Two cables, each 3.5 mm thick, hang through a robot's turning metal neck and twist by 80° each way all day. They must not rub on its edges. The metal bore is 25 mm across and 111 mm long, made up of three stacked pieces. At its top the next piece leaves a round pocket, 30.4 mm across and 1.25 mm high, with a 22.5 mm opening above. At assembly a USB plug of 15 × 7.5 mm has to pass through. Below the bore there is free space. Twenty a year, for dry rooms.

The cables need one smooth wall across all the joints in the metal, so I line the bore from end to end with a PA12 tube. It is sintered upright and tumbled, which smooths the outside and the ends. The stones hardly work inside so long a bore, so the bore is then rubbed smooth with fine abrasive paper on a rod, since the cables slide there.

Outside it is 24.5 mm, a loose fit in 25 mm that drops in by hand. A 2 mm wall leaves a bore of 20.5 mm. The plug's diagonal is √(15² + 7.5²) = 16.8 mm, so it goes through.

A flange 29 mm across and 1 mm thick lies in the pocket at the top. It keeps the tube from falling through, and the piece above keeps it from rising, so no glue or screw is needed.

Below the flange the tube is 114 mm long, so it stands 3 mm out of the metal and the cables never meet the lower edge. Both inner ends are rounded to 1.4 mm, because that is where the cables bend as the neck turns.

CAD program (build123d, mm):

```python
"""Bore liner."""

from build123d import *

SHAFT_Z = 97.5
SHAFT_TOP = 186
SHAFT_PILOT_H = 4.5
RETAINER_FLOOR = 9.5
RETAINER_Z = SHAFT_Z - RETAINER_FLOOR
FACE_W = 10
GEAR_RECESS = 1.5
GEAR_Z = RETAINER_Z + GEAR_RECESS - FACE_W
LINER_D, LINER_BORE, LINER_FLANGE_D, LINER_FLANGE_T, LINER_BLEND = 24.5, 20.5, 29, 1, 1.4  # a nylon tube keeps the leads off the metal of the neck's bore
LINER_L = SHAFT_TOP + SHAFT_PILOT_H - GEAR_Z + 3


def half_section(*corners):
    """Sketch of a turned piece from (radius, height) corners."""
    with BuildSketch(Plane.XZ) as sketch:
        with BuildLine():
            Polyline(*corners, close=True)
        make_face()
    return sketch.sketch


c, bore, out, flange = 0.3, LINER_BORE / 2, LINER_D / 2, LINER_FLANGE_D / 2
with BuildPart() as liner:
    revolve(half_section((bore, -LINER_L), (out - c, -LINER_L), (out, c - LINER_L), (out, 0), (flange, 0), (flange, LINER_FLANGE_T), (bore, LINER_FLANGE_T)), Axis.Z)
    fillet(liner.edges().filter_by(GeomType.CIRCLE).group_by(SortBy.RADIUS)[0], LINER_BLEND)

result = liner.part
```
